This gear swings the fingers of a child's prosthetic hand through 25°. It turns on a 4.97 mm steel shaft and is driven by a hardened single-start left-hand worm, module 0.5 and 6.8 mm pitch diameter, whose axis passes 14.45 mm below the shaft. Along the shaft, from the worm's plane, there is room from -2.5 to 8.65 mm. The middle finger's hub lies from 2.4 to 5.1 mm and has a conical bore, 8.8 mm at its outer face and opening inward at 5° a side. Three disc springs with a 7.2 mm bore press on that face with 245 N, so that the finger slips at 2.65 N m. If the finger slips away, the gear must stop 2.5° past the pinch on a flat 6 mm below the shaft, which begins 6.1 mm ahead of it, toward the fingertips; behind that edge a slot lets the teeth through to the worm. The teeth are greased, but the cone in the finger's hub runs dry. Three hundred are needed a year.

A hard steel worm wants a softer partner that doesn't seize, hence phosphor bronze. At 2.65 N m the teeth carry 241 N; one tooth alone would see 241 / (3.6 × 0.5 × 0.39) = 340 MPa, so the bronze is hard-drawn.

A full wheel of 44 teeth would strike the flat that the gear must stop on. The swing of 25° passes three teeth; five are kept, so that one still stands opposite the worm at each end. They are throated round the worm to spread the contact. The blank is turned as a wheel, milled out and hobbed.

A foot beside the teeth lands flat as the stop. A boss on one side sets the running width, with 0.1 mm to the housing. On the other side a ground cone carries the finger. Beyond it an M7 × 0.5 thread takes the springs' nut; the fine pitch leaves a wall of about 0.7 mm over the 5 mm bore.

CAD program (build123d, mm):

```python
"""Finger sector. z runs along the shaft from the worm's plane toward the finger, x from the shaft to the middle tooth. The constants' y runs along the shaft too, but has the worm's plane at 6.5; only WORM_Y is a height, as are AXLE_Z and NOSE_TOP."""

import math
from collections import namedtuple
from build123d import *

FINGER_PITCH, MIDDLE_Y = 12, 11.4
INDEX_Y, RING_Y, LITTLE_Y, THUMB_Y = (MIDDLE_Y + k * FINGER_PITCH for k in (1, -1, -2, 0.5))
AXLE_Z = 4
OVERTRAVEL = 4  # degrees from rest, which is 1.5 degrees before the pinch
MODULE = 0.5
SYNC_TEETH = 20
BACKLASH = 0.05
WORM_D = 6.8
WHEEL_TEETH = 44
SECTOR_TEETH = 5
SECTOR_W = 3.6
SECTOR_HUB = 5
BOSS_W = 4.8
THROAT_DEPTH = 0.35
FINGER_SET, THUMB_SET = (teeth * 360 / WHEEL_TEETH for teeth in (-1.65, 0.75))  # at rest, this sector stands FINGER_SET forward of its middle, so 13.5 degrees back; THUMB_SET is for the thumb's own sector
LEAD_ANGLE = math.degrees(math.atan(MODULE / WORM_D))
WORM_Y = AXLE_Z - 14.45
THUMB_WORM = Vector(-3.5, WORM_Y)
FINGER_WORM = THUMB_WORM + Vector(MODULE * SYNC_TEETH, 0)
FINGER_SECTOR_Y = FINGER_WORM.X
END_PLAY = 0.1
NOSE_TOP = -2
SLOT_R = 1.6
LEAD_IN = 0.3
AXLE_D = 5
BONE_T = 5
THUMB_T = 3.5
CONE_ANGLE = 5
CONE_SHORT = 0.3
TAKE_UP = 0.5
Clutch = namedtuple("Clutch", "seat cone thread nut_flats nut_h disc_d disc_bore disc_t disc_rise press discs slip")  # seat: the y where the springs bear; cone: the bore there
FINGER_HUB_T = 2.7
FINGER_CLUTCH = Clutch(seat=MIDDLE_Y - BONE_T / 2 + FINGER_HUB_T, cone=8.8, thread=7, nut_flats=10, nut_h=1.5, disc_d=14, disc_bore=7.2, disc_t=0.5, disc_rise=0.4, press=0.25, discs=3, slip=25)  # 245 N
CONE_FROM = THUMB_Y - THUMB_T / 2 - TAKE_UP
DOWN = (Align.CENTER, Align.CENTER, Align.MAX)


def headings(circles):
    """The direction, in radians, of the tangent from each circle (centre, radius) to the next."""
    steps = [(Vector(b) - Vector(a), s - r) for (a, r), (b, s) in zip(circles, circles[1:])]
    return [math.atan2(d.Y, d.X) - math.asin(grow / d.length) for d, grow in steps]


def belt(circles, turns, offset=0.0):
    """Arcs on the circles, each from one heading to the next, and the straights between them; offset to the right."""
    edges, last = [], None
    for (centre, r), start, end in zip(circles, turns, turns[1:]):
        sweep = (end - start) % math.tau if r > 0 else -((start - end) % math.tau) if r else 0
        points = [Vector(centre) + Vector(math.sin(start + sweep * t), -math.cos(start + sweep * t)) * (r + offset) for t in (0, 0.5, 1)]
        edges += [] if last is None else [Edge.make_line(last, points[0])]
        edges += [Edge.make_three_point_arc(*points)] if r else []
        last = points[2]
    return edges


def gear_face(module, teeth, count=None, turn=0.0, shift=0.0):
    """Involute teeth of 20 degrees, one of them on +x; with count, only so many about +x on a plain root circle. The profile is shifted outward by shift."""
    pitch, pressure = module * teeth / 2, math.radians(20)
    base, root, tip = pitch * math.cos(pressure), pitch - 1.25 * module + shift, pitch + module + shift
    involute = lambda a: math.tan(a) - a
    half = lambda r: (math.pi * module / 2 + 2 * shift * math.tan(pressure) - BACKLASH) / (2 * pitch) + involute(pressure) - involute(math.acos(min(base / r, 1)))
    at = lambda r, a: Vector(r * math.cos(a + math.radians(turn)), r * math.sin(a + math.radians(turn)))
    radii = [max(base, root) + (tip - max(base, root)) * t for t in (0, 0.45, 1)]
    middles = [math.tau * (k - (count or 0) // 2) / teeth for k in range(count or teeth)]
    edges = []
    for a, following in zip(middles, [*middles[1:], middles[0] + math.tau]):
        for side in (-1, 1):
            edges.append(Edge.make_three_point_arc(*(at(r, a + side * half(r)) for r in radii)))
            if root < base:
                edges.append(Edge.make_line(at(root, a + side * half(root)), at(base, a + side * half(base))))
        edges.append(Edge.make_three_point_arc(*(at(tip, a + k * half(tip)) for k in (-1, 0, 1))))
        edges.append(Edge.make_three_point_arc(at(root, a + half(root)), at(root, (a + following) / 2), at(root, following - half(root))))
    return Face(Wire(edges))


def turned(*points):
    """A section of (radius, z) points, to be revolved about z."""
    return Face(Wire.make_polygon([(r, 0, z) for r, z in points]))


WHEEL_M = MODULE / math.cos(math.radians(LEAD_ANGLE))
WHEEL_TIP, THROAT_R, FAN = WHEEL_M * WHEEL_TEETH / 2 + MODULE - 0.02, WORM_D / 2, 17.8
WHEEL_RIM, THROAT_W = WHEEL_TIP + THROAT_DEPTH, 2 * math.sqrt(THROAT_R**2 - (THROAT_R - THROAT_DEPTH)**2)
STOP_REACH, STOP_R, NOTCH_REACH = 7.6, 1.2, 3.7  # the foot of each sector, and the notch behind it: forward from the axle as the foot lands


def sector_outline(body):
    """What is kept of the turned wheel: a fan that reaches past its rim, on the circles of the body."""
    corners = [Vector(WHEEL_RIM + 0.2, 0).rotate(Axis.Z, a) for a in (-FAN, 0, FAN)]
    circles = [(corners[2], 0), *body, (corners[0], 0)]
    turns = headings(circles)
    return Face(Wire([*belt(circles, [turns[0], *turns, turns[-1]]), Edge.make_three_point_arc(*corners)]))


def sector_foot(turn):
    """The circles of a foot that lies on the flat below the shaft when its sector stands at that turn."""
    drop = AXLE_Z - NOSE_TOP
    return [(Vector(drop - r, -reach).rotate(Axis.Z, turn), r) for reach, r in ((STOP_REACH, STOP_R), (NOTCH_REACH, -SLOT_R))]


FINGER_BODY = [((0, 0), SECTOR_HUB), *sector_foot(FINGER_SET - OVERTRAVEL)]  # stops the closing hand when a digit has slipped away


def sector(body):
    """Five teeth of a worm wheel: tips, flanks and roots wrap round the worm."""
    def teeth(z):
        twist = math.degrees(math.asin(z / THROAT_R)) / WHEEL_TEETH
        return Pos(0, 0, z) * gear_face(WHEEL_M, WHEEL_TEETH, SECTOR_TEETH + 2, -twist, THROAT_R - math.sqrt(THROAT_R**2 - z**2)).outer_wire()

    half = SECTOR_W / 2
    with BuildPart() as part:
        with BuildSketch(Plane.YZ):
            with BuildLine():
                throat = ThreePointArc((WHEEL_RIM, -THROAT_W / 2), (WHEEL_TIP, 0), (WHEEL_RIM, THROAT_W / 2))
                Polyline(throat @ 1, (WHEEL_RIM, half + 1), (0, half + 1), (0, -half - 1), (WHEEL_RIM, -half - 1), throat @ 0)
            make_face()
        revolve(axis=Axis.Z)
        extrude(sector_outline(body), SECTOR_W, dir=(0, 0, 1), both=True, mode=Mode.INTERSECT)
        add(Solid.make_loft([teeth(k * half / 2) for k in range(-2, 3)]), mode=Mode.INTERSECT)
    return part.part


def cone_radius(clutch, y):
    return clutch.cone / 2 + (clutch.seat - y) * math.tan(math.radians(CONE_ANGLE))


def cone_and_stud(clutch, start, end):
    """(radius, y) from the large end of a clutch's cone to the end of its thread."""
    thread, cone_to = clutch.thread / 2, clutch.seat - CONE_SHORT
    return [(cone_radius(clutch, start), start), (cone_radius(clutch, cone_to), cone_to), (thread, cone_to), (thread, end - LEAD_IN), (thread - LEAD_IN, end)]


SECTOR_NAVE = [(r, y - FINGER_SECTOR_Y) for r, y in cone_and_stud(FINGER_CLUTCH, FINGER_SECTOR_Y + SECTOR_W / 2, CONE_FROM - END_PLAY)]
BOSS_R = SECTOR_HUB - 0.1  # the boss keeps the teeth off the slot's side

with BuildPart() as part:
    add(sector(FINGER_BODY))
    Cylinder(BOSS_R, BOSS_W / 2, align=DOWN)
    revolve(turned((0, SECTOR_NAVE[0][1]), *SECTOR_NAVE, (0, SECTOR_NAVE[-1][1])), Axis.Z)
    with Locations(Location((0, 0, -BOSS_W / 2), (180, 0, 0))):  # it runs on the axle
        CounterSinkHole(AXLE_D / 2, AXLE_D / 2 + LEAD_IN, counter_sink_angle=90)

result = part.part
```
